- It ties a carriage to the toothed belt that pulls it; peak pull 125 N, both ways.
- Datum: the carriage's flat underside, and the plane through the axes of the two 20-tooth pulleys.
- Belt: 3 mm pitch, 9 wide, 1.18 thick between teeth. It runs 24.35 to 33.35 mm below the underside, teeth toward the plane, back 10.35 mm from it.
- A steel plate, 19 long and 2 thick, presses on the belt's back with two M3 screws, 11 mm apart, 20.7 below the underside.
- The carriage is screwed on from above: two M3, 11 apart along the belt, 4.5 from the plane.
- Room: a floor 32 below the underside, with a trough for the belt, 3 deep and 12 to each side of the plane, in which screw heads near the plane rise to floor level; carriage walls 14.5 from the plane. At full travel 33 mm is left between the pulley flanges.
- Quantity: 300 a year.

The 125 N pull acts about 29 mm below the carriage, so the block must be stiff and carry fine tooth grooves. It is milled from 6061-T6, 19 x 10.15 x 31.4 mm, then tumbled and anodised.

The 19 mm length leaves 7 mm to the pulley flange at each end of travel and still holds six teeth, at 21 N each. A lane 0.98 mm deep takes the 1.18 mm belt, so the plate squeezes it by 0.2 mm and keeps the teeth from climbing out. The block ends 0.6 mm above the floor and the screw heads. The belt's lower edge hangs 2 mm out below it, into the trough, which leaves about 7 mm of width in the grooves.

The pull tries to tip the block about its end. 125 x 29 = 3.6 N m puts about 225 N on the farther carriage screw, whose thread in the block is 6.5 mm deep. The clamp threads go right through, 9.17 mm.

The part in CadQuery (millimetres):

```python
"""X belt anchor. z = 0 is its lower end, 31.4 below the carriage's underside; y = 0 is the plane through the pulleys' axes."""

import math
import cadquery as cq

PITCH = {3: 0.5, 4: 0.7, 5: 0.8, 6: 1, 8: 1.25}  # ISO metric coarse
CORE = {3: 2.5, 4: 3.3, 5: 4.2, 6: 5, 8: 6.8}

BELT_PITCH = 3
BELT_BACK = 0.8
BELT_LAND = 0.38
PULLEY_TEETH = 20
PULLEY_R = PULLEY_TEETH * BELT_PITCH / (2 * math.pi)
ANCHOR_Z, ANCHOR_HEEL, ANCHOR_GRIP, BELT_SQUEEZE = 6.6, 13, 7.2, 0.2
ANCHOR_W, ANCHOR_LAND = round(PULLEY_R + BELT_BACK - BELT_SQUEEZE, 2), round(PULLEY_R - BELT_LAND, 2)
CLAMP_L = 19
CLAMP_SCREWS = [(-5.5, 10.7), (5.5, 10.7)]

X_TUNNEL = 38
TEETH = 6
SCREW = 3
SCREW_DEPTH = 6.5
ANCHOR_SCREWS = [(-5.5, 4.5), (5.5, 4.5)]

height = X_TUNNEL - ANCHOR_Z
land = cq.Workplane("XZ", origin=(0, ANCHOR_LAND, 0))
top = cq.Workplane("XY", origin=(0, 0, height))

# toothed block that ties a saddle to its belt
anchor = (
    cq.Workplane("YZ")
    .polyline([
        (0, 0),
        (ANCHOR_LAND, 0),
        (ANCHOR_LAND, ANCHOR_HEEL),
        (ANCHOR_W, ANCHOR_HEEL),
        (ANCHOR_W, height),
        (0, height),
    ])
    .close()
    .extrude(CLAMP_L / 2, both=True)
)

# belt teeth
teeth = [((k - (TEETH - 1) / 2) * BELT_PITCH, ANCHOR_GRIP / 2) for k in range(TEETH)]
anchor = anchor.copyWorkplane(land).pushPoints(teeth).slot2D(ANCHOR_GRIP + 2, 2, 90).cutBlind(1.2)

# tapped holes for the clamp
anchor = anchor.copyWorkplane(land).pushPoints(CLAMP_SCREWS).circle(SCREW / 2).cutBlind(ANCHOR_LAND)

# blind tapped holes in the upper end
anchor = (
    anchor.copyWorkplane(top)
    .pushPoints(ANCHOR_SCREWS)
    .hole(SCREW, SCREW_DEPTH)
    .copyWorkplane(top)
    .pushPoints(ANCHOR_SCREWS)
    .hole(CORE[SCREW], SCREW_DEPTH + 2 * PITCH[SCREW])
)

result = anchor
```
